Fixed body of a powered knee. Datum: knee axis and the thigh link's outer face (z 0, outward); 0° points hipward. Diameters in mm; holes evenly spaced.

Thigh link: 80 H7 bore; eight M3x10 on 94, from 22.5°, tips at z 6. Output bearing: 66, z −9.5 to −1.5; retainer, six M2.5 on 73, from 30°. Ring gear: 58.97, z 1 to 13.5, flange 65.7 beneath; three 2.5 pins on 63.2, from 60°. Stator: 62 bore, z 12 to 24. Cover: 101 bore, O-ring 99x1 at z 6, 101.8 below z 4.3; four radial M2, z 3, from 45°. Rotor shield on z 7.5: three M2 on 95, from 60°; 2 mm pegs at ±56°. Wires cross at 0°, radius 45.6.

Shank link slots at 0° and 180°: 7 wide, 6 deep, radius 36.5, floor z −19.7, ending 10° beyond when straight; 2.5 kN, on the 180° lug alone. Buffers in the 0° slot meet their lug 4° before either end. Sweat. 200 yearly.

Everything here must share one axis, so one piece of 6061 bar is turned and then milled. A thin boss holds the ring gear inside and the stator outside; its wall is 3 mm up to z 12 and about 1.5 mm above.

The spigot ends at z −9.3, 0.2 mm short of the bearing's face, so the retainer presses on the ring and not on the housing. The O-ring groove leaves 0.8 mm for the 1 mm cord, a 20% squeeze. Below it the flange steps out to fill the cover's wider mouth.

Two lugs, 6 mm wide and 20° long, are milled from the same metal and reach z −19.2, half a millimetre off the slot floor. With rounded corners the flat end is 3.8 × 5.5 = 21 mm², so 2.5 kN gives 120 MPa, well under the alloy's yield. A trough lightens the 7.5 mm flange between the screw bosses, and a rounded slot passes the wires.

The part in CadQuery (millimetres):

```python
"""Housing."""

import math
import cadquery as cq

THIGH_T = 12
LINK_GAP = 1.7
SHANK_Z = -THIGH_T - LINK_GAP
CORNER = 3.2
FINE_CORNER = 1.6
EDGE = 0.4  # broken edges
LEAD_IN = 0.5
BEARING_OD = 66
BEARING_Z = -9.5
CLAMP_GAP = 0.2  # the housing ends so far short of the output bearing, whose width is 0 / -0.12, so that the retainer always bears on the outer ring
RING_R = 29.5
RING_FLANGE_TOP = 1
RING_PIN_D, RING_PIN_L, RING_PIN_R, RING_PIN_Z = 2.5, 6, 31.6, -1.2
SPIGOT_R, SLIP, TIGHT = 40, 0.015, 0.02  # SLIP comes off the radius of a locating spigot, TIGHT off a hole that a bought pin is pressed into
FLANGE_R, FLANGE_T, FLANGE_PLAY = 50.5, 7.5, 0.08
MOUTH_R, MOUTH_RAMP = 50.9, (4.3, 5.3)  # the cover's screw holes lie in a wider mouth that passes the O-ring 0.2 clear; a ramp of 22 degrees then squeezes it
O_RING_Z = 6
O_GROOVE_W = 1.4
O_GROOVE_DEPTH = 0.8
TROUGH_R, TROUGH_Z = (35.5, 48.3), 2
HOUSING_SCREW_R = 47
HOUSING_ANGLES = [22.5 + 45 * k for k in range(8)]
COVER_ANGLES, COVER_SCREW_Z = [45 + 90 * k for k in range(4)], 3
RETAINER_SCREW_R, RETAINER_ANGLES = 36.5, [30 + 60 * k for k in range(6)]
STOP_R, STOP_DEPTH, STOP_PLAY, LUG_W, LUG_ANGLE = 36.5, 6, 0.5, 6, 10
STOP_LUG, BUFFER_LUG, LUG_Z = 180, 0, SHANK_Z - STOP_DEPTH + STOP_PLAY
STATOR_R = (31, 40.5)
STATOR_Z = 12
STATOR_STACK = 12
GLUE = 0.03
POST_ANGLES = (60, 180, 300)
DRIVER_ANGLES = (60, 180, 300)
WIRE_SLOT_X = (42.2, 48.3)
WIRE_SLOT_W = 13
SHIELD_SCREW_R = 47.5
SHIELD_PEG_D, SHIELD_PEG_L, SHIELD_PEG_ANGLES = 2, 2.5, (56, -56)
PITCH = {2: 0.4, 2.5: 0.45}


def polar(r, angle):
    return r * math.cos(math.radians(angle)), r * math.sin(math.radians(angle))


def ring_of(r, angles):
    return [polar(r, a) for a in angles]


def turned(profile):
    """The solid that a profile of (radius, z) sweeps about z."""
    return cq.Workplane("XZ").polyline(profile).close().revolve(360, (0, 0, 0), (0, 1, 0))


def tapped(d, depth):
    """A blind tapped hole below z = 0, with room under the tap."""
    core, drilled = (d - PITCH[d]) / 2, depth + 2 * PITCH[d]
    return turned([(0, 0), (d / 2, 0), (d / 2, -depth), (core, -depth), (core, -drilled), (0, -drilled)])


def pin_seat(d, depth, mouth=0.3):
    """A flat-bottomed hole below z = 0 that a pin is pressed home in. The reamer stops short of the floor, beside the pin's chamfer."""
    r, drilled = (d - TIGHT) / 2, d / 2 - 0.05
    return turned([(0, 0), (r + mouth, 0), (r, -mouth), (r, 0.5 - depth), (drilled, 0.5 - depth), (drilled, -depth), (0, -depth)])


def places(points, z, turn=0):
    """Places at height z, turned about x."""
    return [cq.Location((x, y, z), (1, 0, 0), turn) for x, y in points]


def copies(tool, locations):
    return cq.Workplane(obj=cq.Compound.makeCompound([tool.val().moved(loc) for loc in locations]))


def sector(radii, a0, a1):
    """The outline of a piece of a ring."""
    middle = (a0 + a1) / 2
    return (
        cq.Workplane("XY")
        .moveTo(*polar(radii[0], a0))
        .lineTo(*polar(radii[1], a0))
        .threePointArc(polar(radii[1], middle), polar(radii[1], a1))
        .lineTo(*polar(radii[0], a1))
        .threePointArc(polar(radii[0], middle), polar(radii[0], a0))
        .close()
        .val()
    )


def stop_lugs():
    radii = (STOP_R - LUG_W / 2, STOP_R + LUG_W / 2)
    return [
        cq.Sketch().face(sector(radii, lug - LUG_ANGLE, lug + LUG_ANGLE)).vertices().fillet(FINE_CORNER - STOP_PLAY).reset()
        for lug in (STOP_LUG, BUFFER_LUG)
    ]


STATOR_TOP, SPIGOT_Z = STATOR_Z + STATOR_STACK, BEARING_Z + CLAMP_GAP
HOUSING_BORE = [(BEARING_OD / 2 + LEAD_IN, SPIGOT_Z), (BEARING_OD / 2, SPIGOT_Z + LEAD_IN), (BEARING_OD / 2, RING_FLANGE_TOP), (RING_R + LEAD_IN, RING_FLANGE_TOP),
                (RING_R, RING_FLANGE_TOP + LEAD_IN), (RING_R, STATOR_TOP)]
HOUSING_TOP = [(STATOR_R[0] - GLUE - EDGE, STATOR_TOP), (STATOR_R[0] - GLUE, STATOR_TOP - EDGE), (STATOR_R[0] - GLUE, STATOR_Z), (32.5, STATOR_Z), (32.5, FLANGE_T),
               (FLANGE_R - FLANGE_PLAY - LEAD_IN, FLANGE_T), (FLANGE_R - FLANGE_PLAY, FLANGE_T - LEAD_IN)]
O_GROOVE = [(FLANGE_R - FLANGE_PLAY, O_RING_Z + O_GROOVE_W / 2), (FLANGE_R - O_GROOVE_DEPTH, O_RING_Z + O_GROOVE_W / 2), (FLANGE_R - O_GROOVE_DEPTH, O_RING_Z - O_GROOVE_W / 2), (FLANGE_R - FLANGE_PLAY, O_RING_Z - O_GROOVE_W / 2)]
HOUSING_STEP = [(FLANGE_R - FLANGE_PLAY, MOUTH_RAMP[0] + EDGE), (MOUTH_R - FLANGE_PLAY, MOUTH_RAMP[0])]
HOUSING_FOOT = [(MOUTH_R - FLANGE_PLAY, 0), (SPIGOT_R - SLIP, 0), (SPIGOT_R - SLIP, SPIGOT_Z + LEAD_IN), (SPIGOT_R - SLIP - LEAD_IN, SPIGOT_Z)]
RETAINER_THREAD, COVER_THREAD, SHIELD_THREAD = 6.5, 5.2, 4.8
RING_PIN_DEPTH, RING_PIN_MOUTH = RING_PIN_Z + RING_PIN_L - RING_FLANGE_TOP, 0.11  # the bearing's seat leaves room for no more lead-in


def housing_trough():
    """Lightens the flange between the bosses of the screws."""
    land = 3.5
    bosses = ring_of(HOUSING_SCREW_R, [*HOUSING_ANGLES, DRIVER_ANGLES[1], *COVER_ANGLES])
    trough = cq.Sketch().circle(TROUGH_R[1]).push(bosses).circle(land, mode="s").reset()
    for start, end in ((COVER_ANGLES[0], HOUSING_ANGLES[1]), (HOUSING_ANGLES[-2], COVER_ANGLES[-1])):  # under two feet of the shield
        trough = trough.face(sector((HOUSING_SCREW_R - land, HOUSING_SCREW_R + land), start, end), mode="s")
    return (
        trough.clean()
        .vertices()
        .filter(lambda v: abs(math.hypot(v.X, v.Y) - TROUGH_R[1]) < 0.01 and abs(v.Y) > 0.01)
        .fillet(CORNER)
        .reset()
        .circle(TROUGH_R[0], mode="s")
    )


def wire_slot(corner=2.7):
    return cq.Sketch().rect(WIRE_SLOT_X[1] - WIRE_SLOT_X[0], WIRE_SLOT_W).vertices().fillet(corner).reset()


def radial(r, angle, z):
    """A place whose z points outward."""
    return cq.Location((0, 0, 0), (0, 0, 1), angle) * cq.Location((r, 0, z), (0, 1, 0), 90)


trough = cq.Workplane("XY", origin=(0, 0, TROUGH_Z)).placeSketch(housing_trough()).extrude(FLANGE_T)
slot = cq.Workplane("XY", origin=(sum(WIRE_SLOT_X) / 2, 0, 0)).placeSketch(wire_slot()).extrude(FLANGE_T)
screw_holes = cq.Workplane("XY").pushPoints(ring_of(HOUSING_SCREW_R, HOUSING_ANGLES)).circle(3 / 2).extrude(FLANGE_T)
peg_holes = (
    cq.Workplane("XY", origin=(0, 0, FLANGE_T))
    .pushPoints(ring_of(SHIELD_SCREW_R, SHIELD_PEG_ANGLES))
    .circle((SHIELD_PEG_D + 0.2) / 2)
    .extrude(-(SHIELD_PEG_L + 0.5))
)
lugs = cq.Workplane("XY", origin=(0, 0, SPIGOT_Z)).placeSketch(*stop_lugs()).extrude(LUG_Z - SPIGOT_Z)

housing = (
    turned(HOUSING_BORE + HOUSING_TOP + O_GROOVE + HOUSING_STEP + HOUSING_FOOT)
    .cut(trough)
    .cut(slot)
    .cut(screw_holes)
    .cut(copies(tapped(2.5, RETAINER_THREAD), places(ring_of(RETAINER_SCREW_R, RETAINER_ANGLES), SPIGOT_Z, 180)))
    .cut(copies(tapped(2, SHIELD_THREAD), places(ring_of(SHIELD_SCREW_R, DRIVER_ANGLES), FLANGE_T)))
    .cut(peg_holes)
    .cut(copies(tapped(2, COVER_THREAD), [radial(MOUTH_R, a, COVER_SCREW_Z) for a in COVER_ANGLES]))
    .cut(copies(pin_seat(RING_PIN_D, RING_PIN_DEPTH, RING_PIN_MOUTH), places(ring_of(RING_PIN_R, POST_ANGLES), RING_FLANGE_TOP, 180)))
    .union(lugs)
)

result = housing
```
